A delivery robot drives and steers by two hub motors. This is the tread on each of them.

- Sits on the motor's aluminium drum, 140 mm in diameter and 52 mm wide. The drum's wall may be shaped under the tyre, up to 3 mm deep.
- Rolling diameter 170 mm, since the axle is 85 mm above the floor.
- No wider than the drum.
- Bears 260 N when laden, with blows of 1000 N.
- Passes 21 N m of motor torque at peak and 12 N m of braking, both ways, without creeping on the drum.
- Up to 135 rpm; the robot often turns on the spot.
- Indoor floors, often wet.
- 1000 a year.

Grip on wet floors and no creep on the drum are the two demands. Natural rubber, pressed and vulcanised straight onto the drum, answers both without a separate rim.

At 21 N m the bond carries 21 / 0.07 = 300 N. The floor pushes at one place, so only some 50 × 50 mm of the bond above it takes this: 300 / 2500 = 0.12 MPa, where a sound bond of rubber to metal holds over 2 MPa. A rib 20 mm wide and 2 mm deep also fills a groove in the drum, so the tyre cannot walk off sideways if the bond starts to fail.

The rubber is 15 mm thick, which brings the drum to the 170 mm rolling diameter. It is 50 mm wide: 1 mm of bare drum stays free on each side, where the mould shuts. Shoulders of 12 mm radius leave a flat tread of 26 mm, which scrubs less in turns on the spot than the full width would.

CAD program (CadQuery, mm):

```python
"""Tyre."""

import cadquery as cq

WHEEL_D = 170
WHEEL_W = 52
TYRE_R = 12
TYRE_LAND, TYRE_KEY = 1, (20, 2)  # the mould shuts on the drum beside the tyre, and the rubber fills a groove in it
DRUM_D = 140


def tyre_key():
    width, depth = TYRE_KEY
    return (
        cq.Workplane("XY", origin=(0, 0, -width / 2))
        .circle(DRUM_D / 2)
        .circle(DRUM_D / 2 - depth)
        .extrude(width)
    )


tyre_w = WHEEL_W - 2 * TYRE_LAND

tyre = (
    cq.Workplane("XY", origin=(0, 0, -tyre_w / 2))
    .circle(WHEEL_D / 2)
    .circle(DRUM_D / 2)
    .extrude(tyre_w)
    .edges("%CIRCLE")
    .edges(cq.selectors.RadiusNthSelector(-1))
    .fillet(TYRE_R)
    .union(tyre_key())
)

result = tyre
```
